The brush head of a cleaning robot is a narrow nylon box with two small gearmotors in pockets, open at the top. It needs a cover that keeps splashes and fingers off the motors and their leads.

y is measured along the tool from its mounting flange.

- Head: 35 mm wide, y = 244 to 411, corners of radius 4, flat top.
- The motors lie in the top from y = 271 to 401 and come flush with it. They are 26 mm wide, but only 16 at their tails, y = 271 to 301 and 337 to 367.
- Threaded inserts for M3 lie on the centre line at y = 256 and 406.5, 5 mm long.
- It comes off for service and is wiped with disinfectant.
- It rides at the end of an arm, so every gram counts.
- Ten a year.

At ten a year a mould makes no sense, and a flat cover this small can be printed in nylon powder alongside other parts. PA12 is light and stands being wiped with disinfectant.

The lid follows the head's outline, 35 × 167 mm with corners of radius 4, so no edge sticks out to catch. It is 2.5 mm thick. That would be soft over the 150 mm between the screws, but the motors come flush with the top, so the lid lies on them and can't be pressed in.

The motors also leave no room on the centre line for a screw in the middle, so two M3 screws at the ends have to do, through 3.4 mm holes. Should the lid bow up between them, a third fits beside the second motor's tail, where the head's wall is 9 mm wide. There is no seal: the lid sheds splashes but isn't watertight.

The model, in FreeCAD:

```python
"""Head lid."""

import FreeCAD as App
import Part
from FreeCAD import Vector

HEAD_Y = (244, 411)
HEAD_W = 35
HEAD_SCREW_Y = (256, 406.5)
CLEARANCE = {2: 2.4, 2.5: 2.9, 3: 3.4, 4: 4.5, 5: 5.5, 6: 6.6, 8: 9}

HEAD_LID_T = 2.5

cover = Part.makeBox(HEAD_W, HEAD_Y[1] - HEAD_Y[0], HEAD_LID_T, Vector(-HEAD_W / 2, HEAD_Y[0], 0))
corners = [e for e in cover.Edges if e.BoundBox.ZLength > HEAD_LID_T / 2]
cover = cover.makeFillet(4, corners)
holes = [Part.makeCylinder(CLEARANCE[3] / 2, HEAD_LID_T + 1, Vector(0, y, -0.5)) for y in HEAD_SCREW_Y]
cover = cover.cut(holes)

result = cover
Part.show(result)
```
